We want a single plain bearing to serve the guide rods, the clamp post and the lead screw's tail of a syringe pump: seven per pump, 2,800 a year.

All shafts are stainless, 6.3 mm in diameter, and all seats are 8 mm H7 bores in aluminium, measured about the shaft's axis. The seats differ in length. The pusher has two through bores 25.4 mm long, each with a bearing at both ends. A clamp post runs in a 20 mm bore, also with one at each end. The lead screw's tail has a blind seat 12 mm deep.

The worst load is in the pusher, when a single large syringe stalls the drive: about 240 N on one bearing, sliding at 127 mm/min. The screw's tail turns at 120 rpm under little load. Play on the shaft should stay near 0.05 mm. The bearings get oil or grease at assembly and must stay put without further parts.

The 20 mm bore has to hold two, so 10 mm is the longest bush that suits all places. Phosphor bronze runs well on stainless with a little oil. At 240 N the mean pressure is 240/(6.35 × 10) = 3.8 MPa, which is low for bronze at this speed.

The outside is 8.03 mm, for a press fit in the 8 mm seat that needs no screw or glue. Pressing closes the thin wall, so the bore is reamed 0.03 mm large, to 6.38 mm, and ends near 6.35. That leaves the 0.05 mm of play asked for.

Bore and outside are finished in one chucking, which keeps them concentric, and the bush is then parted off. One end has 0.3 mm chamfers and goes into the seat first.

CAD program (CadQuery, mm):

```python
"""Bush."""

import cadquery as cq

LEAD_IN = 0.3
BORE = 6.35
BUSH_D, BUSH_L, BUSH_PRESS = 8, 10, 0.03  # H7/s7
BUSH_BORE = BORE + BUSH_PRESS  # it closes to 1/4 inch as the bush is pressed in

bush = (
    cq.Workplane("XY")
    .circle((BUSH_D + BUSH_PRESS) / 2)
    .circle(BUSH_BORE / 2)
    .extrude(BUSH_L)
    .faces(">Z")
    .edges()
    .chamfer(LEAD_IN)
)

result = bush
```
